This hollow shaft brings the drive for a robot's wrist bend to its bevel gear, while a second drive turns inside it. Zero is the bearing cartridge's seat, forward positive.

- Two ball bearings, 25 × 37 × 7, inner ring 28.8 across, at 3–10 and 75–82. They locate the shaft; the gear's thrust reverses.
- Rear: a drive tube with a 15 mm socket, 26 deep, ends at −28.
- Front: the gear, bore 22, from 88 to 104, with a 0.5 mm shim behind it, a 3 × 10 key, and an M4 set screw at 92.5 that keeps it from sliding forward.
- Lip seal on 25 mm, from −8 to −1; oil in front.
- Inside: an 8 mm rod in a needle bearing (12 × 12) near the rear and a ball bearing (16 × 5) at 94, with a 12 mm seal at 77.

It turns at 5,730 rpm with 2.5 N m at peak. 1,500 a year.

All fits lie on one axis, so the shaft is turned from C45 bar and ground. The seal's lip runs at π × 0.025 × 5,730 / 60 = 7.5 m/s, so its track is induction-hardened.

The body is 25 mm for both bearings. A collar of 28.6 mm stops the front one; it touches only the inner ring. A circlip groove at 1.3 to 2.6 holds the rear one. A shim fits under the circlip and takes up the end play, because the thrust reverses.

The tail is 15.04 mm over 24 mm and is pressed into the tube, so no pin or key weakens the thin walls there.

The bore steps for what it holds: 11.97 for the needle bearing, 10.5 round the rod, 12 for the seal and 16.03 for the front bearing, which is bonded in. Over that last seat the keyway leaves only 11 − 1.8 − 8 = 1.2 mm of wall. I accept this at 2.5 N m.

The model, in FreeCAD:

```python
"""A5 shaft."""

import math
import FreeCAD as App
import Part
from FreeCAD import Vector

LEAD = 0.5
BOND = 0.03
GRIP = 0.04

# A parallel key DIN 6885 A, as high as it is wide: width, length, and the depth of its seat in the shaft
LARGE_KEY = (3, 10, 1.8)


def keyway(d, key, middle):
    """A key's seat on the +x side of a shaft along z."""
    width, length, depth = key
    seat = Part.makeBox(depth + 1, width, length, Vector(d / 2 - depth, -width / 2, middle - length / 2))
    return seat.makeFillet(width / 2 - 0.25, [e for e in seat.Edges if e.BoundBox.XLength > 1])


FOREARM_LENGTH = 860
A5_TUBE = (16, 2.5, -51, 360)
FRONT_TUBE = (20, 3, 336, 710)  # carries the A5 tube on to the wrist
TUBE_JOINT = (15, A5_TUBE[3] - FRONT_TUBE[2])  # diameter and length of the press fits at both ends of the front tube; each holds 25 N m against a peak of 2.5
NEEDLE = (8, 12, 12)
NEEDLE_WAY = 12.2
NEEDLE_SEAT = NEEDLE[1] - 0.03  # a drawn cup is held by its interference alone
NECK_SEAT = -122
NOSE_BEARING = 94
NOSE_SEAT = (16 + BOND) / 2
CIRCLIP_GROOVE = (23.9, 1.3, 2.6)  # DIN 471 25 x 1.2: diameter, from, to
A5_SHOULDER = FRONT_TUBE[3] - FOREARM_LENGTH - NECK_SEAT
A5_TAIL, A5_SHAFT_BORE, SHAFT_NEEDLE_LEVEL = A5_SHOULDER - TUBE_JOINT[1], 10.5, A5_SHOULDER + 2
ROD_SEAL_LEVEL = 77
A5_SHAFT = [(NEEDLE_WAY / 2, A5_TAIL), ((TUBE_JOINT[0] + GRIP) / 2, A5_TAIL, LEAD), ((TUBE_JOINT[0] + GRIP) / 2, A5_SHOULDER), (12.5, A5_SHOULDER, 1), (12.5, 82), (14.3, 82), (14.3, 87.5), (11, 87.5), (11, 99, 0.3),
            (NOSE_SEAT, 99, 0.3), (NOSE_SEAT, NOSE_BEARING), (6, NOSE_BEARING), (6, ROD_SEAL_LEVEL), (A5_SHAFT_BORE / 2, ROD_SEAL_LEVEL), (A5_SHAFT_BORE / 2, SHAFT_NEEDLE_LEVEL + NEEDLE[2]),
            (NEEDLE_SEAT / 2, SHAFT_NEEDLE_LEVEL + NEEDLE[2]), (NEEDLE_SEAT / 2, SHAFT_NEEDLE_LEVEL), (NEEDLE_WAY / 2, SHAFT_NEEDLE_LEVEL - 1)]

# The mitre gear on the shaft; its level is measured from the apex
LARGE_MITRE_BORE = 22
LARGE_MITRE_KEY_LEVEL = 28.5
A5_SHAFT_KEYWAY = keyway(LARGE_MITRE_BORE, LARGE_KEY, -LARGE_MITRE_KEY_LEVEL - NECK_SEAT)


def chamfered(profile):
    """A turned profile of (radius, level), in which a third number chamfers the corner."""
    points = []
    for before, here, after in zip(profile[-1:] + profile[:-1], profile, profile[1:] + profile[:1]):
        if len(here) == 2:
            points.append(here)
        else:
            points += [tuple(a + (b - a) * here[2] / math.dist(here[:2], other[:2]) for a, b in zip(here[:2], other)) for other in (before, after)]
    return points


def spun(profile):
    points = [Vector(r, 0, level) for r, level in chamfered(profile)]
    face = Part.Face(Part.makePolygon(points + points[:1]))
    return face.revolve(Vector(0, 0, 0), Vector(0, 0, 1), 360)


def groove(diameter, start, end, top):
    return spun([(diameter / 2, start), (top, start), (top, end), (diameter / 2, end)])


shaft = spun(A5_SHAFT)
shaft = shaft.cut(groove(*CIRCLIP_GROOVE, 13))
shaft = shaft.cut(A5_SHAFT_KEYWAY)

result = shaft
Part.show(result)
```
